A show wheel's dark face has a decorative circle, meant to look like a string of beads, 111 mm from the centre. This piece is its base and fills the gaps between larger beads. The ABS face plate has 16 holes of 5 mm on that circle, every 22.5° from the top. Twelve separate beads, 16 mm long and 8 mm wide, and two straight bars, 62 × 6.4 mm, lie on the ring; their 4.8 mm pegs, 6.2 mm long, must reach the plate's holes. The bars bridge the holes at 45° and 67.5° and those opposite. A hub dish ends at 80 mm radius and dummy bolts begin at 118 mm. There is no load. One ring a year, for indoor use.

The pegs fix the thickness: 6.2 mm long, they must pass through the ring and still enter the plate. At 3.2 mm, one brick plate, 3 mm is left for the hole below.

The 16 holes in the ring are 5.4 mm, wider than those in the plate, so the plate alone positions the beads and small errors in a 231 mm print don't matter. A ring 9 mm wide leaves 1.8 mm beside each hole.

Between two beads there is about 28 mm of bare ring. Two round knobs, 6.4 mm across and 3.2 mm high, stand at the thirds of the way from one bead's centre to the next and carry the string on. Under the two bars they are left out, so the bars lie flat; that makes 28 knobs.

It is ABS for solvent gluing, printed in one piece with the knobs up. The flat back lies on the bed and needs no supports.

The part in CadQuery (millimetres):

```python
"""Bead ring."""

import math
import cadquery as cq

STUD_D = 4.8
PLATE = 3.2
SLIDE = 0.3
BEAD_R, BEAD_PLACES, BAR_PLACES = 111, 16, (2, 10)
BEAD_STEP = 360 / BEAD_PLACES


def polar(radius, angles):
    """Places on a circle, clockwise from the top."""
    return [(radius * math.sin(math.radians(a)), radius * math.cos(math.radians(a))) for a in angles]


def steps(count, first=0):
    return [first + k * 360 / count for k in range(count)]


def level(z):
    return cq.Workplane("XY", origin=(0, 0, z))


knobs = [(k + part) * BEAD_STEP for k in range(BEAD_PLACES) if k not in BAR_PLACES for part in (1 / 3, 2 / 3)]
ring = (
    level(0)
    .circle(BEAD_R + 4.5)
    .circle(BEAD_R - 4.5)
    .pushPoints(polar(BEAD_R, steps(BEAD_PLACES)))
    .circle(STUD_D / 2 + SLIDE)
    .extrude(PLATE)
)

result = ring.union(level(PLATE).pushPoints(polar(BEAD_R, knobs)).circle(PLATE).extrude(PLATE))
```
